- Joins the front and main trunks of a walking robot at the back joint, which swings 45 degrees each way.
- Datum: the trunk's midplane, measured along the axis.
- Two bearings of 6 mm bore in the main trunk have their outer faces at 22 mm on each side.
- The front trunk's side plates run from 32 to 35 mm on each side, with 6 mm holes.
- On the left, a gear wheel with a 6 mm bore fills the space between bearing and plate. On the right that space is empty.
- The gear force is about 370 N, centred 28.5 mm from the midplane. The bearing's middle is at 19.5 mm.
- The shaft goes in from the right after the bearings are fitted and before the right side plate, and must come out for service.
- 5 a year.

Since the shaft enters from one side, only its right end can have a shoulder. It is turned from 303 stainless, 75 mm long and 5.99 mm in diameter, so it slides through both bearings and both plates.

An 8 mm collar fills the empty space on the right. It rests against the bearing's inner ring and stops 0.2 mm short of the side plate. No loose spacer is needed. The collar can't pass the plate's 6 mm hole, so for service the right plate comes off before the shaft is drawn out.

The gear force acts 9 mm beyond the middle of the left bearing: 370 × 9 = 3,330 N mm. On a 5.99 mm round that gives about 158 MPa, below 303's yield of roughly 240.

Clips hold the ends in grooves 5 mm in diameter and 0.75 mm wide, 0.2 mm outside the plates. The grooves lie outboard of the load. Both ends have a 0.3 mm chamfer for threading through the bearings.

CAD program (OpenSCAD, mm):

```openscad
// Back shaft.

$fn = 96;

LEAD_IN = 0.3;
PLATE_T = 6;
JOURNAL_D = 5.99;
COLLAR_D = 8;
INSIDE = 32;
SIDE_T = 3;
OUTSIDE = INSIDE + SIDE_T;
CHEEK_Y = 16;
BACK_SHAFT_L = 75;
CLIP_GROOVE = 5;
CLIP_W = 0.75;
END_PLAY = 0.2;

end = BACK_SHAFT_L / 2;
shoulder = CHEEK_Y + PLATE_T;
groove = OUTSIDE + END_PLAY;

// Revolves [diameter, z] corners about z.
module turned(profile) {
    rotate_extrude()
        polygon([for (p = profile) [p[0] / 2, p[1]]]);
}

module clip_groove() {
    rotate_extrude()
        translate([CLIP_GROOVE / 2, -CLIP_W / 2])
            square([2, CLIP_W]);
}

difference() {
    turned([
        [0, -end],
        [JOURNAL_D - 2 * LEAD_IN, -end],
        [JOURNAL_D, LEAD_IN - end],
        [JOURNAL_D, shoulder],
        [COLLAR_D, shoulder],
        [COLLAR_D, INSIDE - END_PLAY],
        [JOURNAL_D, INSIDE - END_PLAY],
        [JOURNAL_D, end - LEAD_IN],
        [JOURNAL_D - 2 * LEAD_IN, end],
        [0, end]
    ]);
    for (side = [-1, 1])
        translate([0, 0, side * (groove + CLIP_W / 2)])
            clip_groove();
}
```
